Grippers of up to 300 kg, with what they carry, bolt to this flange, the last turning part of a robot's wrist. It hangs under a hollow reducer.

Heights are up from the tool's face; angles are seen from above.
- Tool's face: ISO 9409-1-125-6-M10.
- Reducer's face at 24, 186 mm across. It has a 96 mm centring recess, 4 deep; six M10 threads on a 128 mm circle, 10° to each side of 90°, 210° and 330°; and a 10 mm socket for a clocking pin at 270°, radius 64. An O-ring of 103 mm bore seals against the flange.
- Torque: 1.8 kN m peak, reversing.
- A cable tube, 70 mm outside, is held grease-tight from 8 upward.
- Grease stands round the tube out to radius 44; this is its lowest point and must drain.
- A 6 mm zero pin comes in radially at height 18, at 0°.
- 400 a year.

The standard fixes the lower face: a 160 mm rim, an 80 mm recess, six M10 threads and a 10 mm dowel hole. These holes are made in one set-up. The body is turned from C45 tube, which already has the middle open, and widens to 184 mm under the reducer.

Six M10 screws of class 12.9 hold it from below; 8.8 would be too weak. Their three pairs fall between the tool's threads, and their heads sink 11 mm deep, behind the tool's face. At about 45 kN each and a friction of 0.15, they hold 6 × 45 × 0.15 × 0.064 = 2.6 kN m, against 1.8.

A 95.95 mm spigot centres the flange. An 8 mm reamed hole takes a diamond pin, which only clocks it and doesn't fight the spigot. The tube is pressed into a bore of 69.92 mm.

For draining, a 5 mm hole drops from the grease at radius 41 and meets a radial one, plugged with M6 at the rim. The zero pin's hole is reamed in the same rim.

The model, in CadQuery:

```python
"""Tool flange."""

import math
import cadquery as cq

TOOL_Z = -300
LEAD_IN = 1  # chamfer at the mouth of a seat
PRESS = 0.08  # interference of a cable tube in its seat
PLAY = 0.05  # clearance of a spigot, off the shaft
PITCH = {3: 0.5, 4: 0.7, 5: 0.8, 6: 1, 8: 1.25, 10: 1.5, 12: 1.75, 16: 2, 20: 2.5}
TAP_DRILL = {3: 2.5, 4: 3.3, 5: 4.2, 6: 5, 8: 6.8, 10: 8.5, 12: 10.2, 16: 14, 20: 17.5}
CLEAR = {3: 3.4, 4: 4.5, 5: 5.5, 6: 6.6, 8: 9, 10: 11, 12: 13.5, 16: 17.5, 20: 22}


def polar(radius, angle):
    return radius * math.cos(math.radians(angle)), radius * math.sin(math.radians(angle))


def ring(radius, count, start=0.0):
    return [polar(radius, start + 360 * k / count) for k in range(count)]


def groups(radius, spread, start=60):
    """Holes in the three posts of a reducer's carrier."""
    return [polar(radius, start + 120 * k + a) for k in range(3) for a in spread]


def flipped(points):
    """The same pattern, seen from the other side."""
    return [(x, -y) for x, y in points]


def turned(profile):
    """The half section (r, z), revolved about Z."""
    return cq.Workplane("XZ").polyline(profile).close().revolve(360, (0, 0, 0), (0, 1, 0))


def holes(face, points, d, depth, kind="drill", through=False, sunk=None):
    """A pattern of holes; kind: drill, ream or tap. sunk: the diameter and depth of a counterbore."""
    r = d / 2
    pilot = {"drill": d, "ream": d - 0.2, "tap": TAP_DRILL.get(d)}[kind] / 2
    drilled = depth + 3 * PITCH[d] if kind == "tap" else depth  # the depth at full diameter
    mouth = [(sunk[0] / 2, 0), (sunk[0] / 2, -sunk[1]), (r, -sunk[1])] if sunk else [(r, 0)]
    below = [(pilot, -depth), (pilot, -drilled)] if drilled > depth else []
    point = 0 if through else pilot / math.tan(math.radians(140 / 2))  # the drill's angle is 140
    hole = turned([(0, 0), *mouth, (r, -depth), *below, (0, -drilled - point)]).val()
    return face.pushPoints(points).eachpoint(lambda loc: hole.moved(loc), True)


T_OUTPUT_Z = -276
T_SEAL = (70, 90, 10)


def step_in(r, z):
    """The chamfered end of a spigot of radius r, whose end face lies at z and looks down."""
    return [(r - LEAD_IN, z), (r, z + LEAD_IN)]


FLANGE_THICK = T_OUTPUT_Z - TOOL_Z
FLANGE_SPIGOT = 96
FLANGE_SCREWS, FLANGE_DOWEL = groups(64, (-10, 10), 90), polar(64, 270)
DOWEL_SHANK = 8
DOWEL_REACH = 12
FLANGE_R, FLANGE_BAND, T_HOME_PIN = 92, 18, 6
T_DRAIN_ANGLE, T_DRAIN_R = 150, 41  # the wrist's lower grease port
T_DRAIN = cq.Plane((*polar(FLANGE_R, T_DRAIN_ANGLE), FLANGE_BAND), (0, 0, 1), (*polar(1, T_DRAIN_ANGLE), 0))
FLANGE_PROFILE = [
    (40.5, 0), *step_in(80, 0), (80, 8), (86, 8), (88, 10), (88, 12),
    (FLANGE_R - 1, 12), (FLANGE_R, 13), (FLANGE_R, FLANGE_THICK),
    ((FLANGE_SPIGOT - PLAY) / 2, FLANGE_THICK),
    ((FLANGE_SPIGOT - PLAY) / 2, FLANGE_THICK + 3),
    (FLANGE_SPIGOT / 2 - 0.5, FLANGE_THICK + 3.5),
    ((T_SEAL[0] - PRESS) / 2 + 0.5, FLANGE_THICK + 3.5),
    ((T_SEAL[0] - PRESS) / 2, FLANGE_THICK + 3),
    ((T_SEAL[0] - PRESS) / 2, 8), (40, 8), (40, 0.5),
]

# faces that the holes start from; the tool face looks down, and its own y runs to -y
tool_face = cq.Workplane(cq.Plane((0, 0, 0), (1, 0, 0), (0, 0, -1)))
output_face = cq.Workplane("XY", origin=(0, 0, FLANGE_THICK))
spigot_face = cq.Workplane("XY", origin=(0, 0, FLANGE_THICK + 3.5))
rear = cq.Workplane("YZ", origin=(FLANGE_R, 0, FLANGE_BAND))
drain = cq.Workplane(T_DRAIN)

result = (
    turned(FLANGE_PROFILE)
    # the face is ISO 9409-1-125-6-M10: tool screws and tool dowel
    .cut(holes(tool_face, ring(62.5, 6), 10, 16, "tap"))
    .cut(holes(tool_face, flipped([polar(62.5, 30)]), 10, 10, "ream"))
    # output screws and output dowel
    .cut(holes(tool_face, flipped(FLANGE_SCREWS), CLEAR[10], FLANGE_THICK, through=True, sunk=(18, 11)))
    .cut(holes(output_face, [FLANGE_DOWEL], DOWEL_SHANK, DOWEL_REACH + 2, "ream"))
    # home pin
    .cut(holes(rear, [(0, 0)], T_HOME_PIN, 12, "ream"))
    # grease way, with the M6 grease inlet at its mouth
    .cut(holes(drain, [(0, 0)], TAP_DRILL[6], FLANGE_R - T_DRAIN_R, sunk=(6, 8)))
    # grease way under the reducer
    .cut(holes(spigot_face, [polar(T_DRAIN_R, T_DRAIN_ANGLE)], 5, FLANGE_THICK + 3.5 - FLANGE_BAND))
)
```
